Where a robot's forearm turns in its elbow, a fixed plate has to close the elbow's front face round the turning output ring, which is 62 mm in diameter. The face is about 112 mm wide and 105 mm high with its lower corners cut off at about 45 degrees, 61 mm from the ring's axis; from the ring's axis it has M3 threads 44 mm to each side at 42 mm above and 39 mm to each side at 39 mm below, and a groove 1.5 mm deep with an O-ring of 84 mm bore and 2 mm cord. A rubber lip on the forearm rubs on the plate at 36 to 37 mm radius, the forearm's rear passes 9 mm ahead of the face, coolant must stay out, and 1,500 plates are made a year.

Everything the plate does happens on two flat faces, so it is laser cut from 3 mm aluminium 5052-H32 and needs no milling. The O-ring's groove is in the housing. Screwed down metal to metal, the plate squeezes the 2 mm cord into 1.5 mm, which is 25%.

The centre hole is 63 mm, half a millimetre clear of the turning ring all round. From there the plate is plain beyond 37 mm radius, so the rubber lip has an unbroken track.

Outside it measures 108 x 101 mm with the lower corners cut off much like the housing's. That covers the O-ring's groove all round. Cuts of 16 x 15 mm would lie 61.7 mm from the axis, and the plate's edge would stand about 0.7 mm out over the housing there. So they are 19 mm wide and 18 mm high, which keeps the edge 1.4 mm inside the housing's and still leaves 2.8 mm of plate beside the lower screw holes.

The forearm leaves 9 mm. The plate takes 3 and a button head 1.65, so 4.35 mm stay free over the screws. The cut edges are tumbled, which takes off burrs that could nick the lip as it is fitted, and the plate is painted.

The model, in build123d:

```python
"""Front plate."""

import math
from build123d import *

ELBOW_OFFSET = 75
CLEAR = {3: 3.4, 4: 4.5, 5: 5.5, 6: 6.6, 10: 11}
REDUCERS = {
    "J1": dict(size=25, ratio=80, d=110, ring=16, pilot=84, sunk=5, out=86, high=28, plate=10, centre=40, fixed=(8, 5, 100, 22.5), driven=(8, 6, 56, 22.5), pin=(5, 28, 270), bore=29, shaft=38, hub=(-24, 27), end=None, grams=1700),
    "J2": dict(size=25, ratio=120, d=110, ring=16, pilot=84, sunk=5, out=86, high=26, plate=10, centre=30, fixed=(8, 5, 100, 22.5), driven=(12, 5, 56, 15), pin=(5, 20, 270), bore=14, shaft=26, hub=(-3, 13), end=(5, -1), grams=1300),
    "J3": dict(size=20, ratio=100, d=84, ring=14, pilot=66, sunk=5, out=68, high=24, plate=5, centre=30, fixed=(8, 4, 76, 22.5), driven=(8, 4, 60, 22.5), pin=(5, 30, 90), bore=10, shaft=20, hub=(2, 17), end=(4, 1), grams=780),
    "J4": dict(size=17, ratio=50, d=80, ring=14, pilot=62, sunk=5, out=62, high=30, plate=6, centre=27, fixed=(8, 3, 73, 22.5), driven=(6, 4, 52, 0), pin=(4, 26, 90), bore=19, shaft=25, hub=(-20, 29), end=None, grams=780),
    "J5": dict(size=17, ratio=80, d=80, ring=9, pilot=62, sunk=10, out=62, high=14, plate=3, centre=25, fixed=(8, 3, 73, 22.5), driven=(6, 4, 52, 0), pin=(4, 26, 150), bore=8, shaft=16, hub=(-6, 6), end=(3, 1), grams=480),
    "J6": dict(size=14, ratio=50, d=70, ring=15, pilot=50, sunk=7.5, out=54, high=16, plate=3, centre=20, fixed=(12, 3, 63, 15), driven=(6, 3, 47, 0), pin=(4, 23.5, 90), bore=8, shaft=15, hub=(-3, 10), end=(3, -1), rollers=6, grams=410),
}
R1, R2, R3, R4, R5, R6 = REDUCERS.values()
BOX_X = 56
BOX_TOP = 129
BOX_CHIN = 24
FRONT_T, FRONT_SCREWS = 3, [(-44, 42), (44, 42), (-39, -39), (39, -39)]


def rounds(points, grow=0, least=1.5):
    """The arcs of a counter-clockwise outline, moved out by grow: centre, radius (negative in a hollow corner), and the normals before and after."""
    centres, sizes = [Vector(p[0], p[1]) for p in points], [p[2] if len(p) > 3 else 0 for p in points]
    sides = []
    for k, (a, r) in enumerate(zip(centres, sizes)):
        run = centres[(k + 1) % len(points)] - a
        lean, way = (r - sizes[(k + 1) % len(points)]) / run.length, run.normalized()
        normal = way * lean + Vector(way.Y, -way.X) * math.sqrt(1 - lean * lean)
        sides.append((normal, normal.dot(a) + r + grow))
    arcs = []
    for k, p in enumerate(points):
        (m, a), (n, b) = sides[k - 1], sides[k]
        turn = m.cross(n).Z
        if len(p) > 3:
            arcs.append((centres[k], p[2] + grow, m, n))
            continue
        r = max(p[2] + grow, least) if turn > 0 else min(grow - p[2], -least)
        arcs.append((Vector((a - r) * n.Y - (b - r) * m.Y, (b - r) * m.X - (a - r) * n.X) / turn, r, m, n))
    return arcs


def outline(points, grow=0, least=1.5):
    """A face bounded by straights and tangent arcs."""
    arcs, edges = rounds(points, grow, least), []
    for (c, r, m, n), (c2, r2, _, _) in zip(arcs, arcs[1:] + arcs[:1]):
        edges.append(Edge.make_tangent_arc(c + m * r, Vector(-m.Y, m.X), c + n * r))
        edges.append(Edge.make_line(c + n * r, c2 + n * r2))
    return Face(Wire(edges))


def disc(d, start, end, plane=Plane.XY):
    return Solid.make_cylinder(d / 2, end - start, plane.offset(start))


def sink(tool, plane, places):
    add([plane * Pos(u, v) * tool for u, v in places], mode=Mode.SUBTRACT)


def drill(plane, d, depth, places):
    sink(disc(d, -depth, 2), plane, places)


def top(z, x=0, y=0):
    return Plane((x, y, z))


def pierced(points, holes, grow=0, windows=()):
    """A flat pattern. holes: (diameter, places), or (diameter, places, (u, v)) for slots that are so much longer each way."""
    with BuildSketch() as flat:
        add(outline(points, grow) if isinstance(points, list) else Face(Wire.make_circle(points / 2 + grow)))
        for d, places, *slot in holes:
            with Locations(*places):
                if slot:
                    SlotCenterPoint((0, 0), slot[0], d, mode=Mode.SUBTRACT)
                else:
                    Circle(d / 2, mode=Mode.SUBTRACT)
        for window in windows:
            add(window, mode=Mode.SUBTRACT)
    return flat.sketch


def front_outline():
    high, low = BOX_TOP - ELBOW_OFFSET - 2, BOX_CHIN - ELBOW_OFFSET + 2
    half = [(35, low, 4), (BOX_X - 2, low + 18, 4), (BOX_X - 2, high, 5)]  # the cut corner stays inside the housing's
    return half + [(-u, v, r) for u, v, r in reversed(half)]


def front_plate_flat():
    return pierced(front_outline(), [(R4["out"] + 1, [(0, 0)]), (CLEAR[3], FRONT_SCREWS)])


flat = front_plate_flat()
thickness = FRONT_T
tapped = (3, ())

with BuildPart() as plate:
    extrude(flat, amount=thickness, dir=(0, 0, 1))
    if tapped[1]:
        drill(top(thickness), tapped[0], thickness, tapped[1])

result = plate.part
```
